Between the two planetary stages of an AGV wheel, this hollow gear takes up to 60 N·m from a carrier and passes it to three planets, in grease, 400 a year. Starting at a thrust shim at 0 mm, the planets (27 teeth, module 1.5, on radius 33.75) lie from 0.1 to 12.5 mm, and the carrier, with an internal toothing of 18 teeth, module 1.5 and root Ø28, lies from 15.5 to 21.5 mm, where a second shim follows. A Ø14 shaft runs through the middle, up to 2,100 rpm faster than the gear, in a plain bush of 14 × 16 × 20 mm.

The planets leave a pitch radius of 33.75 − 20.25 = 13.5 mm, hence 18 teeth of module 1.5. The carrier's toothing has the same data, so one hobbing pass over the whole length cuts both gear and spline.

For the carrier, the last 6 mm of the teeth are turned down from Ø30 to Ø28.03. That is 0.03 mm more than its Ø28 root, so the tips press in and centre it. The full-height teeth end in a step at 15.5 mm, which the carrier meets.

The gear is 16MnCr5, case-hardened, with bore and spline tips ground. The Ø16 bore takes the bush and leaves 3.6 mm under the tooth roots. At 60 N·m the shear stress in that wall is about 31 MPa. With 21.4 mm of length it keeps 0.1 mm of end play.

CAD program (FreeCAD, mm):

```python
"""Second sun. The brief's 0 mm, at the thrust shim, is z = -17.5 here; z rises towards the carrier."""

import math
import FreeCAD as App
import Part
from FreeCAD import Vector

LEAD = 0.5  # lead-in chamfer of seats and spigots
PRESS = 0.03  # interference of the second sun in the first carrier
BEARING_AT = 18.5
HUB_M = 1.5
SUN_TEETH = 18
HUB_BACKLASH = 0.06
SUN_TIP = HUB_M * (SUN_TEETH + 2)
SHIM_T = 1
END_PLAY = 0.1
CARRIER_LOW = -2
CARRIER_TOP = 4
SPLINE_D = 28
BUSH = (14, 16, 20)  # wrapped bush in the second sun


def polar(r, angle):
    return Vector(r * math.cos(math.radians(angle)), r * math.sin(math.radians(angle)), 0)


def corners(section):
    """A half section (diameter, z, chamfer) as points in the XZ plane."""
    points, out = [Vector(p[0] / 2, 0, p[1]) for p in section], []
    for k, (p, given) in enumerate(zip(points, section)):
        if len(given) > 2:
            for j in (k - 1, k + 1):
                out.append(p + (points[j % len(points)] - p).normalize() * given[2])
        else:
            out.append(p)
    return out


def half_section(section):
    points = corners(section)
    return Part.Face(Part.makePolygon(points + points[:1]))


def flank(module, teeth, shift, backlash, root, tip, steps=2, angle=20):
    """Radius and half angle of an involute tooth, from its root to its tip."""
    pressure, r = math.radians(angle), module * teeth / 2
    base = r * math.cos(pressure)
    half = (module * (math.pi / 2 + 2 * shift * math.tan(pressure)) - backlash) / (2 * r) + math.tan(pressure) - pressure
    first, last = (math.sqrt(max(v / base, 1) ** 2 - 1) for v in (root, tip))
    rolls = [first + (last - first) * math.sqrt(k / steps) * (0.5 + 0.5 * math.sqrt(k / steps)) for k in range(steps + 1)]
    points = [(base * math.hypot(1, t), math.degrees(half - t + math.atan(t))) for t in rolls]
    return [(root, points[0][1])] * (root < base) + points


def gear_face(module, teeth, shift=0, backlash=0, addendum=1.1, dedendum=1.25, angle=20):
    """Involute teeth, one of them on +x; the blank trims their tips."""
    r = module * (teeth / 2 + shift)
    side, curves = flank(module, teeth, shift, backlash, r - dedendum * module, r + addendum * module, angle=angle), []
    for k in range(teeth):
        mid = 360 * k / teeth
        rise, fall = ([polar(v, mid + way * a) for v, a in side] for way in (-1, 1))
        if len(side) > 3:
            curves.append(Part.LineSegment(rise[0], rise[1]))
        curves.append(Part.Arc(rise[-3], rise[-2], rise[-1]))
        curves.append(Part.Arc(rise[-1], polar(side[-1][0], mid), fall[-1]))
        curves.append(Part.Arc(fall[-1], fall[-2], fall[-3]))
        if len(side) > 3:
            curves.append(Part.LineSegment(fall[1], fall[0]))
        curves.append(Part.Arc(fall[0], polar(side[0][0], mid + 180 / teeth), polar(side[0][0], mid + 360 / teeth - side[0][1])))
    return Part.Face(Part.Wire([c.toShape() for c in curves]))


def prism(face, low, high):
    return face.translated(Vector(0, 0, low)).extrude(Vector(0, 0, high - low))


SECOND_SUN_LOW = SHIM_T + END_PLAY - BEARING_AT
SECOND_SUN_SECTION = [(BUSH[1], SECOND_SUN_LOW, LEAD), (SUN_TIP, SECOND_SUN_LOW, LEAD), (SUN_TIP, CARRIER_LOW), (SPLINE_D + PRESS, CARRIER_LOW), (SPLINE_D + PRESS, CARRIER_TOP, LEAD),
                      (BUSH[1], CARRIER_TOP, LEAD)]

blank = half_section(SECOND_SUN_SECTION).revolve(Vector(0, 0, 0), Vector(0, 0, 1), 360)
blank.rotate(Vector(0, 0, 0), Vector(0, 0, 1), 180 / SUN_TEETH)  # seam in a tooth gap, so that no tip is split
sun = blank.common(prism(gear_face(HUB_M, SUN_TEETH, 0, HUB_BACKLASH), -BEARING_AT, BEARING_AT))

result = sun
Part.show(result)
```
